A perforated plastic deck, 10 mm thick, is shaken 24 times a second and is too soft to span its 476 mm alone. Ribs across its underside must make its middle follow its edges. Datum: underside z = 0, middle of the deck x = 0.

- Holes are 22 mm across at a pitch of 33.5 mm. One row has its centres at y = 0, with a hole at x = 0. The next row, at y = -30, is offset by half a pitch. No hole may be covered.
- Each end joins the upright face of a steel shoe at x = ±231, which reaches down to z -28.
- Some ribs pass through slots in a bank below, open down to z -33 and 14 mm wide, with their middle at y = -17.5. The bank's top is at z -5, and whatever is wider than a slot must stay above it.
- Share of the load: 47 N where the ribs are farthest apart, spread along the rib, at ±2.1 g upright. Static sag under 0.15 mm.
- The deck widens by 0.2 mm per metre and kelvin, over 15 K.
- Constantly wet. 600 a year.

Between the two rows of holes only 8 mm of deck is unbroken, so the stiffness has to come from depth. A folded angle does this: a thin upright web between the rows, and a flange to screw to the deck.

The sheet is 2 mm stainless, since it is always wet. The web stands at y = -17.5, 0.5 mm clear of the nearer holes, and is 28 mm deep. Alone it sags 0.09 mm under 47 N. With the shaking added, 146 N gives about 33 N/mm².

The flange reaches to the line of hole centres and is cut back round each hole by 24 mm arcs. The tongues left between them carry four screw slots, 100.5 mm apart. They are 6 x 4 mm, with the length across the deck: at the outer screws the plastic moves 0.45 mm, and a 3.5 mm screw has 1.25 mm each way.

The laser cuts arcs and slots in the same pass as the outline.

The model, in CadQuery:

```python
"""Deck rib. An angle screwed under the deck, so that its middle follows the box. The web stands between two rows of holes, and the flange is cut back round them.
In bays of 155 at most, 40 kg sag the deck by 0.15. Only the two front ribs match the slots in the bank below, so the deck goes in one way round.
Here y = 0 is the middle of the web, and the row of holes that the brief has at y = 0 lies at y = 17.5."""

import cadquery as cq

SHEET = 3  # sheet of the box
LINING = 4
WAIST_X = 245
WAIST_INNER_X = WAIST_X - SHEET
DECK_PLAY = 4  # at each side, for the welded box, its coat and warm water
HOLE_PITCH = 33.5
HOLES_ACROSS = 14
DECK_RIB_SHEET, DECK_RIB_DEPTH, RIB_SCALLOP_D = 2, 28, 24
RIB_REACH = 17.5  # from the middle of a rib's web to its flange's edge, which lies on the line of a row of holes
SHOE_THICK = 3
SHOE_X = WAIST_INNER_X - LINING - DECK_PLAY
RIB_END_X = SHOE_X - SHOE_THICK
RIB_SCREW_SLOT = (6, 4)
RIB_SCREW_COUNT, RIB_SCREW_PITCH, RIB_SCREW_Y = 4, 3 * HOLE_PITCH, 10

back = -DECK_RIB_SHEET / 2
front = back + DECK_RIB_SHEET

rib = (
    cq.Workplane("YZ")
    .polyline([
        (RIB_REACH, 0),
        (back, 0),
        (back, -DECK_RIB_DEPTH),
        (front, -DECK_RIB_DEPTH),
        (front, -DECK_RIB_SHEET),
        (RIB_REACH, -DECK_RIB_SHEET),
    ])
    .close()
    .extrude(RIB_END_X, both=True)
)
rib = rib.edges("|X and <Y and >Z").fillet(2 * DECK_RIB_SHEET)
rib = rib.edges(cq.selectors.NearestToPointSelector((0, front, -DECK_RIB_SHEET))).fillet(DECK_RIB_SHEET)

scallops = (
    cq.Workplane("XY", origin=(0, RIB_REACH, 0))
    .rarray(HOLE_PITCH, 1, HOLES_ACROSS - 1, 1)
    .circle(RIB_SCALLOP_D / 2)
    .extrude(-DECK_RIB_SHEET)
)
screw_slots = (
    cq.Workplane("XY", origin=(0, RIB_SCREW_Y, 0))
    .rarray(RIB_SCREW_PITCH, 1, RIB_SCREW_COUNT, 1)
    .slot2D(*RIB_SCREW_SLOT)  # the deck widens in warm water
    .extrude(-DECK_RIB_SHEET)
)

result = rib.cut(scallops).cut(screw_slots)
```
